A regulator valve's stem ends in a soft face that shuts a vent hole. When outlet pressure is too high, the hole moves away from the stem and air escapes.

- The brass stem is 9.9 in diameter with a flat end; it can be recessed up to 4 deep to hold the pad.
- It stands in a cup 10.8 wide. The cup's flat floor has a 3 mm hole in its centre.
- The stem may therefore stand up to 0.44 off centre, and the hole must still be shut.
- 16 bar acts across the closed hole.
- Up to about 180 N passes between stem and cup floor; the brass faces, not the pad, are to limit the squeeze.
- The pad must stay in the stem when air rushes past.
- Oily air, 5 to 50 °C; 3,000 a year.

The pad has to seal softly but must not become the load path. NBR suits the oil, and moulding it directly onto the primed brass holds it without a screw or lip.

Its body is a disc 7 mm across and 1 mm thick, at the bottom of a recess 2 mm deep. That leaves a brass rim around it. From the disc a flat button rises until it stands 0.3 mm proud of the stem's end. Once it is squeezed by that amount, the rim lands on the cup's floor and carries the rest of the force.

Rubber hardly changes its volume. If the disc filled its recess, the button's 6.6 mm³ could only go into the vent hole, where it would stand 0.9 mm deep on average. Until then the pad would carry the force, and the hole's edge would bite into it. The ring of rubber round the button, from 5.6 to 7 mm across, is therefore sunk 1 mm below the stem's end, with a straight wall, 5.6 mm across, from the foot of the button's flank down to it. That gives π × (3.5² − 2.8²) × 1 = 13.9 mm³ of room; a wall that kept the flank's 45° would leave only 5.0 mm³, too little for the button.

The depth also keeps the button soft. It is 1.3 mm high, so its shape factor is 5.6 / (4 × 1.3) = 1.08, and NBR of 70 Shore A, with a modulus of some 7 MPa, acts like 7 × (1 + 2 × 0.53 × 1.08²) = 16 MPa. On 24.6 mm², a squeeze of 0.3 mm then takes roughly 16 × 0.3 / 1.3 × 24.6 = 90 N, and the brass carries the rest of the 180 N. With a ring 0.7 mm deep it would take about 160 N, too near the 180 N for the brass to be sure of landing.

The stem's designer is asked for a plain recess, 7 mm across and 2 mm deep. One cut to the pad's own shape would fill the ring with brass.

The button's face is 5 mm across. With the stem 0.44 mm aside, the far edge of the hole lies 1.5 + 0.44 = 1.94 mm from the button's centre, so at least 0.56 mm of rubber still covers it. A flat face seals wherever the stem stands, which a pointed one would not. The button's flank widens to 5.6 mm at its foot, and the straight wall below is only 1 mm deep, so it leaves the mould cleanly.

The model, in OpenSCAD:

```openscad
// Relief pad, as it lies in the upright stem: z = 0 is the shoulder at the stem's top,
// the stem's end lies at z = -STEM_L (-49), and the button points down from it.

$fn = 96;

FLANGE_Z = -48.5;
SEAT_Z = 4;
RELIEF_PAD = [7, 2];
SEAL_BITE = 0.3;
PAD_ROOM = 1;  // depth of the ring round the button, which takes up the squeezed rubber; the stem's recess must be plain
DIAPHRAGM_GRIP = 1.7;
RELIEF_H = 4;
CUP_H = 2.5;

RELIEF_TOP = FLANGE_Z + DIAPHRAGM_GRIP + RELIEF_H;
POPPET_Z = SEAT_Z - SEAL_BITE;  // height of the valve poppet's lower face, where the stem's shoulder lies
STEM_L = POPPET_Z - RELIEF_TOP + CUP_H;

d = RELIEF_PAD[0];
thickness = RELIEF_PAD[1];

// The solid between an outline (r, z) and the axis.
module cored(outline) {
    rotate_extrude()
        polygon(concat(
            [[0, outline[0][1]]],
            outline,
            [[0, outline[len(outline) - 1][1]]]
        ));
}

cored([
    [d / 2 - 1, -STEM_L - SEAL_BITE],
    [d / 2 - 0.7, -STEM_L],
    [d / 2 - 0.7, PAD_ROOM - STEM_L],
    [d / 2, PAD_ROOM - STEM_L],
    [d / 2, thickness - STEM_L]
]);
```
